A toothed belt turns a robot's head through this pulley, which also ends the travel and marks the home position. Heights are from the belt's lower edge.

- Belt: HTD 240-3M, 9 mm wide. The motor's pulley has 15 teeth, 60 mm away; the ratio is 4:1.
- Shaft: 34 mm across, bore 22, ending at height 4. Three M3 threads, 8 mm deep, lie in its end on a 28 mm circle, one of them toward the robot's left when the head looks straight ahead. Leads pass through the bore.
- Two fixed stop pins, 10 mm across, hang from 17.6 down to 7.6 mm. They stand 45 mm from the axis, 69.5 degrees each side of home, which lies 135 degrees round from straight ahead, clockwise seen from above. The head must stop 50 degrees each side.
- A magnetic sensor faces down at home, 45 mm from the axis, its tip at 15.6 mm. It needs a magnet 6 mm across and 3 thick within 2 mm.
- To the front, a frame plate leaves a radius of 34.5 mm.
- A guest may twist the head with 7 N m.
- 100 a year.

Three jobs in one piece suit printing: bought pulleys have no stop arm, and a separate one could slip. I sinter it in nylon, teeth upright, so that each tooth is built from whole layers.

It has 60 teeth between two flanges, 10 mm apart for the 9 mm belt. The flanges are 60.5 mm across, 4 mm inside the frame plate's radius. The shaft's end sits in a pocket 34.5 mm wide, on a floor 5.8 mm thick. An M3 x 12 screw then has 6.2 mm of thread.

The stop arm is 20 mm wide and reaches out to 50 mm. With a 10 mm pin at 45 mm, half the two widths is 15 mm, or 19.5 degrees, which leaves the 50 degrees asked for. The pin touches the arm's side 42.4 mm out, so a twist of 7 N m presses on the arm with 165 N. At its root, 14 mm inward, a section of 4.5 x 20 mm sees 8 MPa. The magnet is bonded into its upper face, 1.6 mm under the sensor.

The part in CadQuery (millimetres):

```python
"""Spindle pulley. Screwed to the shaft's end; its lug, the stop arm, meets the two stop pins and carries the home magnet.

z is up from the belt's lower edge, straight ahead is -y, and the robot's left is +x; angles count from +x."""

import math
import cadquery as cq

CLEAR = {3: 3.4, 4: 4.5, 5: 5.5, 6: 6.6, 8: 9}
BOND = 0.15
SPINDLE_Z = (1170, 1299)
SPINDLE_BORE = 22
SPINDLE_TAIL = 34
SPINDLE_PCD = (28, 32)
BELT_PITCH = 3
BELT_W = 9
BELT_Z = 1166
PULLEY_TEETH = (15, 60)
LUG_R = 45
LUG_W = 20
LUG_ANGLE = 135


def polar(radius, angle):
    return radius * math.cos(math.radians(angle)), radius * math.sin(math.radians(angle))


def pulley_radius(teeth):
    return teeth * BELT_PITCH / math.pi / 2 - 0.38


def disc(radius, z0, z1):
    return cq.Workplane("XY", origin=(0, 0, z0)).circle(radius).extrude(z1 - z0)


def toothed(teeth, top):
    """An HTD 3M pulley's rim between its two flanges, the upper one reaching to top; z = 0 is the belt's lower edge."""
    r = pulley_radius(teeth)
    grooves = (
        cq.Workplane("XY", origin=(0, 0, -0.5))
        .polarArray(r - 0.3, 0, 360, teeth)
        .circle(0.95)
        .extrude(BELT_W + 1)
    )
    return (
        disc(r, -0.5, BELT_W + 0.5)
        .cut(grooves)
        .union(disc(r + 2, -1.8, -0.5))
        .union(disc(r + 2, BELT_W + 0.5, top))
    )


seat, top = SPINDLE_Z[0] - BELT_Z, BELT_W + 5

lug = (
    cq.Workplane("XY")
    .box(LUG_R + 5 - 20, LUG_W, top - BELT_W - 0.5, centered=(False, True, False))
    .translate((20, 0, BELT_W + 0.5))
    .rotate((0, 0, 0), (0, 0, 1), LUG_ANGLE)
)

result = (
    toothed(PULLEY_TEETH[1], top)
    .union(lug)
    .faces(">Z")
    .workplane(origin=(0, 0, top))
    .cboreHole(SPINDLE_BORE, SPINDLE_TAIL + 0.5, top - seat)
    .polarArray(SPINDLE_PCD[0] / 2, 0, 360, 3)
    .hole(CLEAR[3])
    .pushPoints([polar(LUG_R, LUG_ANGLE)])
    .hole(6 + 2 * BOND, 3)
)
```
